Please design the conductor that joins a plug contact to a blade jaw in one phase of a fused tap-off box. It carries 50 A continuously in a sealed housing; keep it under 3.5 A/mm².

Measure along the link from the jaw's centre. The jaw, 14 mm long, stands on top at 0. The plug contact, also 14 mm long, hangs underneath at 23 mm. Each is held by two 2.5 mm rivets, 6.5 mm apart along the link. Plastic bosses, 7 mm across, support the link at 11.5 and 34.5 mm, with 3.5 mm tapping screws. A steel spring under the jaw has a flat seat 10 mm wide, and its legs rise on both sides of the link. Barriers leave 17.8 mm of width at the link. We need 60,000 a year.

The spring's seat sets the width at 10 mm, so thickness has to provide the section. All the current passes the screw hole at 11.5 mm. With a 3.9 mm hole, 2.5 mm strip leaves (10 − 3.9) × 2.5 = 15.25 mm², or 3.3 A/mm². Strip of 2 mm would reach 4.1 and fail.

Both contacts and both bosses lie on one line, so the link stays flat and needs no bending. It runs from −7 mm, flush with the jaw's end, to 40 mm, which leaves 5.5 mm beyond the last screw's centre. Rivet holes are 2.6 mm.

Pure copper (ETP) keeps the loss small: about 0.04 W between the contacts. The link is pierced and blanked in one die, with 1 mm corner chamfers. Tumbling removes the burrs, and 5 µm of silver keeps the riveted joints low in resistance.

CAD program (build123d, mm):

```python
"""Supply link. The jaw's centre, from which the brief measures, is at x = 23; the underside is at z = 0."""

from build123d import *

BAR_W = 10
LINK_T = 2.5
LINK_R = 2
LINK_CORNER = 1
CONTACT_W = 14
PLUG_X = 46
FUSE_X = 55
BLADE_OFF = 32
SUPPLY_X = FUSE_X - BLADE_OFF
LINK_SCREW_X = (34.5, 57.5, 73.5)
LINK_END = 5.5
CLEAR = 3.9
RIVET_HOLE = 2.6
RIVET_PITCH = 6.5
RIVET_PAIR = (-RIVET_PITCH / 2, RIVET_PITCH / 2)
UP = (Align.CENTER, Align.CENTER, Align.MIN)
CUT = Mode.SUBTRACT
SUPPLY_LINK = [(SUPPLY_X - CONTACT_W / 2, 0), (LINK_SCREW_X[1] + LINK_END, 0)], [SUPPLY_X, PLUG_X], LINK_SCREW_X[:2]


def strip(path, width, t, radius):
    """Strip that starts flat on z = 0 and is bent along a path in x and z."""
    with BuildPart() as part:
        with BuildLine(Plane.XZ):
            middle = [(x, z + t / 2) for x, z in path]
            FilletPolyline(*middle, radius=radius + t / 2) if len(path) > 2 else Line(*middle)
        with BuildSketch(Plane.YZ.offset(path[0][0])):
            Rectangle(width, t, align=(Align.CENTER, Align.MIN))
        sweep()
    return part.part


def make_link(path, contacts, screws):
    with BuildPart() as link:
        add(strip(path, BAR_W, LINK_T, LINK_R))
        chamfer(link.edges().filter_by(Axis.Z).group_by(SortBy.LENGTH)[0], LINK_CORNER)
        for places, d in (([x + dx for x in contacts for dx in RIVET_PAIR], RIVET_HOLE), (screws, CLEAR)):
            with Locations(*[(x, 0) for x in places]):
                Cylinder(d / 2, LINK_T, align=UP, mode=CUT)
    return link.part


result = make_link(*SUPPLY_LINK)
```
